- A streamlined sleeve for the fixed nose leg of a delivery drone that cruises at 26 m/s.
- The leg is an upright aluminium tube, 15.9 mm in diameter. Heights are from the ground.
- Below, the sleeve meets a round rubber foot, 20 mm across, whose top is at 14 mm.
- Above, the leg enters a socket at 285 mm. On the way it passes the belly, at about 269 mm, through a slot 38 long and 22 wide, centred 3 mm ahead of the tube's axis.
- Leg and sleeve go in from below as one unit.
- The tube takes the landing loads. The sleeve sees only air, rain, sun and grass.
- Needed: 40 a year.

Bare, the tube would drag with about 2 N in cruise (414 Pa on 16 × 255 mm, drag coefficient 1.1). A light sleeve is worth having, but it needs no strength.

I print it in ASA and paint it. The section is a teardrop that grows from 26 × 19 mm at the foot to about 36 × 21 at the top. That matches the round foot below and nearly fills the belly's slot above.

It is hollow, with a wall of about 1.3 mm, or two even beads, round the nose and sides; behind the tube it thickens to about 3.2 mm at the tail. Only an 8 mm collar at each end is bored to the tube and bonded to it, which keeps the sleeve straight and saves weight between.

It prints standing on its wide end. The cavity closes toward the foot as a steep cone, so the far collar needs no support inside, where none could be removed.

The part in CadQuery (millimetres):

```python
"""Nose leg fairing."""

import math
import cadquery as cq

BOND = 0.1  # glue line
LEG_D = 15.875
LEG_TOP = 320
NOSE_FOOT = (20, 14)
FAIRING, FAIRING_WALL = [(14, 10, -16, 9.7), (170, 15, -16, 10), (294, 21, -15, 10.5)], 1.3
NOSE_SOCKET_Z = 285


def steps(a, b, count):
    return [a + (b - a) * k / count for k in range(count + 1)]


def curve(points):
    return cq.Edge.makeSpline([cq.Vector(*p) for p in points], parameters=list(range(len(points))))


def closed(edge):
    """The edge, closed by a straight line from its end to its start."""
    return cq.Wire.assembleEdges([edge, cq.Edge.makeLine(edge.endPoint(), edge.startPoint())])


def teardrop(z, nose, tail, half, edge=1.0, crest=0.26):
    """A level streamlined section with a blunt tail."""
    def point(u):
        s = u * u
        wide = half * math.sqrt(1 - (1 - s / crest) ** 2) if s < crest else edge + (half - edge) * (1 - ((s - crest) / (1 - crest)) ** 2.3)
        return nose - (nose - tail) * s, math.copysign(wide, u), z
    return closed(curve([point(u) for u in steps(-1, 1, 20)]))


NOSE_LEG_Z = NOSE_FOOT[1]
low = NOSE_LEG_Z
high = NOSE_SOCKET_Z


def body(wall, start, end):
    loft = cq.Solid.makeLoft([teardrop(z, nose - wall, tail + 2.5 * wall, half - wall, 0.8, 0.1 + 0.7 * nose / (nose - tail)) for z, nose, tail, half in FAIRING])
    span = cq.Workplane("XY", origin=(0, 0, start)).box(60, 60, end - start, centered=(True, True, False))
    return cq.Workplane(obj=loft).intersect(span)


cone = cq.Solid.makeCone(LEG_D / 2 - 1, high / 2, high, cq.Vector(0, 0, low + 8), cq.Vector(0, 0, 1))
hollow = body(FAIRING_WALL, low + 8, high - 8).intersect(cq.Workplane(obj=cone))
leg = cq.Workplane("XY").circle(LEG_D / 2 + BOND).extrude(LEG_TOP)

result = body(0, low, high).cut(hollow).cut(leg)
```
